A clamp head for steel rounds has two side plates, 160 mm apart, and this is one of them. Heights count down from the head's top face, widths from its middle. The side plate hangs from a top plate 19 mm thick and holds a cylinder's shelf at 230 to 249 mm. Two jaws turn on 25 mm pins at ±170 mm and 590 mm down; each pin is loaded with about 21 kN, shared by both side plates. A sliding shoe, 40 mm square, passes through the side plate in the middle, and its centre moves from 353 to 433 mm down. A separate guide for it, held by four M8 screws, must be set true to the cylinder. The gripped round, 180 mm thick, crosses below with its axis at 718 mm. 48 a year.

Each side plate takes about 10.3 kN from a pin. At 12.7 mm thickness that presses on the 25 mm hole with 32 MPa. The plate reaches down to 655 mm around the pins, so at least 65 mm of metal lies between a pin's centre and any edge.

Between these two lobes the lower edge rises to 560 mm. The round's top is at 628 mm, so it passes 68 mm below that edge. The lobes' inner corners come nearest to it, with 51 mm to spare.

The shoe needs an opening, but a welded plate can't guide it accurately. I cut a plain window, 52 by 148 mm, with 6 mm of air on each side of the shoe. The separate guide does the fine work, on four M8 threads at ±42 and ±70 mm around the window's centre.

The plate is S355, laser-cut with 25 mm corners. The pin holes are reamed and the threads tapped after the head is welded, so that both plates line up.

The model, in CadQuery:

```python
"""Head cheek."""

from math import sqrt
import cadquery as cq

T13 = 12.7
T19 = 19.05

HEAD_OUTLINE = ((215, -T19), (260, -100), (260, -250), (235, -300), (260, -360), (260, -570), (215, -655), (125, -655), (80, -560))
STROKE = 80
PIVOT = (170, -590)
TAIL = (-28, 138)
CROSS_PIN = 50
LINK_L = 135
CROSS_Z = PIVOT[1] + TAIL[1] + sqrt(LINK_L ** 2 - (PIVOT[0] + TAIL[0] - CROSS_PIN) ** 2)
SHOE = 40
SLOT_R = 7
SLOT_L, SLOT_Z, GUIDE_SCREWS = STROKE + SHOE + 2 * SLOT_R + 2, CROSS_Z - STROKE / 2, (84, 140)
PIN = 25


def mirrored(half):
    return [*half, *((-x, y) for x, y in reversed(half))]


def make_head_cheek():
    """Side plate of a head, with the jaws' pivots and an opening for the sliding shoe; it lies flat, with y = 0 at the head's top face and y pointing up."""
    window = (
        cq.Workplane("XY", origin=(0, SLOT_Z, 0))
        .rect(SHOE + 12, SLOT_L + 12)
        .extrude(T13)
        .edges("|Z")
        .fillet(10)
    )
    return (
        cq.Workplane("XY")
        .polyline(mirrored(HEAD_OUTLINE))
        .close()
        .extrude(T13)
        .edges("|Z")
        .fillet(25)
        .cut(window)
        .faces(">Z")
        .workplane(origin=(0, 0, 0))
        .pushPoints(mirrored([PIVOT]))
        .hole(PIN)
        .faces(">Z")
        .workplane(origin=(0, SLOT_Z, 0))
        .rarray(*GUIDE_SCREWS, 2, 2)
        .hole(8)
    )


result = make_head_cheek()
```
